The left wall of a crate bed is a welded frame, 917 mm long, of 20 mm square members with a sheet behind. You have its bottom member. Posts meet it at both ends, flush with the frame's outside. Two hollow ribs stand on it at 155 mm to either side of its middle, the datum here. Below, it is welded to four lugs, 155 and 430 mm to either side.

A stop button's 6 mm cable comes down the wall and must pass straight through the member, 230 mm behind the middle, without chafing. A strap or a person may load it with 1,000 N midway between the inner lugs. The frame is welded all round, then powder coated and baked. Fifty a year.

Square tube of 20 × 1.5 mm matches the other members. Over the 310 mm between the inner lugs, 1,000 N gives 77.5 N m, or about 130 MPa in mild steel S235 where the tube is whole.

Both ends are sawn at 45°, with the 917 mm long side at the bottom. The mitres meet the posts and leave no open tube ends to catch water.

Air shut in a welded frame would blow out through the last weld and again in the oven. So two 3 mm holes in the upper face, at ±155 mm, open into the ribs, and a 6 mm hole in the middle of the lower face lets the air out. In the upper face, that one would also let rain in, which couldn't leave past the lower grommet and would rust the tube from inside. At the 6 mm hole the 1,000 N gives about 160 MPa, still below the 235 MPa at which S235 yields.

The cable gets a 10 mm hole through both the upper and the lower wall, each with a grommet. Its 14 mm rim still lies on the tube's 16 mm flat.

CAD program (build123d, mm):

```python
"""Left rail, about its middle: x runs forward, y down and z out of the wall."""

import math
from build123d import *

BED_L = 960
TUBE, TUBE_WALL, TUBE_R, PANEL_T = 20, 1.5, 2, 1.5
SIDE_L = BED_L - 2 * (TUBE + PANEL_T)
SIDE_RIB = 155
VENT_D = 3
DRAIN_D = 6
STOP_Y = -335
STOP_DROP = 105
RAIL_EYE = 10
DOWN = (Align.CENTER, Align.CENTER, Align.MAX)


def tube_section(width, height, wall, radius):
    with BuildSketch(Plane.YZ) as section:
        RectangleRounded(width, height, radius)
        RectangleRounded(width - 2 * wall, height - 2 * wall, max(radius - wall, 0.5), mode=Mode.SUBTRACT)
    return section.sketch


def drill(d, depth):
    Cylinder(d / 2, depth, align=DOWN, mode=Mode.SUBTRACT)


def mitre(x, angle, outward):
    """Saws off what lies beyond x; the cut leans by the angle, longer at +y for the end at +x."""
    normal = Vector(math.cos(math.radians(angle)), -math.sin(math.radians(angle)), 0) * outward
    split(bisect_by=Plane((x, 0, 0), z_dir=normal), keep=Keep.BOTTOM)


def facing(point, way):
    return Location(Plane(point, z_dir=way))


def vent_hole(x=0):
    """Lets the air out of a welded frame."""
    return (VENT_D, (x, -TUBE / 2, 0), (0, -1, 0), TUBE / 2)


SIDE_RAIL_HOLES = [vent_hole(x) for x in (-SIDE_RIB, SIDE_RIB)] + [(DRAIN_D, (0, TUBE / 2, 0), (0, 1, 0), TUBE / 2)]  # the middle one looks down, so that water drains
LEFT_RAIL_HOLES = SIDE_RAIL_HOLES + [(RAIL_EYE, (STOP_Y + STOP_DROP, TUBE / 2, 0), (0, 1, 0), TUBE)]
length = SIDE_L
holes = LEFT_RAIL_HOLES

with BuildPart() as tube:
    extrude(tube_section(TUBE, TUBE, TUBE_WALL, TUBE_R), amount=length / 2, both=True)
    mitre((length - TUBE) / 2, 45, 1)
    mitre((TUBE - length) / 2, -45, -1)
    for d, point, way, depth in holes:
        with Locations(facing(point, way)):
            drill(d, depth)

result = tube.part
```
